All supplies enter the robot through one plate on the back of its base. Measure from the plate's centre, seen from outside.

The base offers a flat face of 210 × 170 mm round a window of 168 × 138, with M5 threads at (±93, ±75), (±93, 0) and (0, ±75) and a 1 mm rubber gasket. The plate has to carry:
- a 24B connector: cut-out 112 × 35, four M4 screws at 130 × 32
- a 10B connector: cut-out 65 × 35, four M4 screws at 83 × 32
- a signal socket, M16 × 1, and two air unions, M20 × 1
- inside, a cable bracket on two M6 screws, 44 apart, between the two connectors

Both connectors are 57 mm wide over their levers. Allow for 300 N when somebody tugs at a plug. IP54, 300 a year.

A flat plate does the job, laser-cut from 4 mm S235 and zinc plated. At 204 × 166 mm it covers the gasket and stays within the base's face.

The two connectors stand upright side by side, at x = −58 and x = 12. Their levers then clear each other by 13 mm. The signal socket and both air unions share a column at x = 66, inside the window.

Nobody can hold nuts behind a closed plate, so everything is tapped into it. Four millimetres give nearly six turns of M4 and four turns of the M6 and the fine threads. The M4 and M6 threads go right through to the weather side, so their screws are set with a thread locker that also seals. The bracket's M6 pair lies in the 35 mm web between the cut-outs. That web is also the weakest strip: 300 N in the middle of 150 mm gives about 120 MPa, half of yield.

Holes for eight M5 screws, with one in the middle of each edge, press the gasket all round.

CAD program (OpenSCAD, mm):

```openscad
// Connector plate.

$fn = 96;

CLEAR_M5 = 5.5;

// Lengths of the heavy-duty housings' flanges; the other lengths follow from them.
SOCKET_24B = 140;
SOCKET_10B = 93;

// Fine threads of the bulkhead fittings.
USER_SOCKET = 16;
AIR_UNION = 20;

PLATE_SPOTS = [for (x = [-93, 0, 93], y = [-75, 0, 75]) if ([x, y] != [0, 0]) [x, y]]; // at the corners and in the middle of each edge, so that the gasket is pressed all round
PLATE_T = 4;
PLATE_SIZE = [204, 166];
PLATE_R = 8;

SOCKETS = [[SOCKET_24B, [-58, 0]], [SOCKET_10B, [12, 0]]]; // flange, centre
USER_INLET = [66, 0];
AIR_INLETS = [[66, -42], [66, 42]];

// of the cable bracket behind the plate, between the two connectors
HARNESS_SEAT = [-8, 0];
HARNESS_SPOTS = [for (y = [-22, 22]) HARNESS_SEAT + [-19, y]];
HARNESS_THREAD = 6;

SOCKET_THREAD = 4;

module oblong(size, radius) {
    offset(r = radius)
        square(size - 2 * [radius, radius], center = true);
}

module holes(spots, d) {
    for (spot = spots)
        translate(spot) circle(d = d);
}

// Window and flange threads of a heavy-duty housing.
module socket(flange) {
    oblong([35, flange - 28], 2);
    holes([for (x = [-16, 16], y = [5 - flange / 2, flange / 2 - 5]) [x, y]], SOCKET_THREAD);
}

linear_extrude(PLATE_T)
    difference() {
        oblong(PLATE_SIZE, PLATE_R);
        holes(PLATE_SPOTS, CLEAR_M5);
        for (s = SOCKETS)
            translate(s[1]) socket(s[0]);
        holes([USER_INLET], USER_SOCKET);
        holes(AIR_INLETS, AIR_UNION);
        holes(HARNESS_SPOTS, HARNESS_THREAD);
    }
```
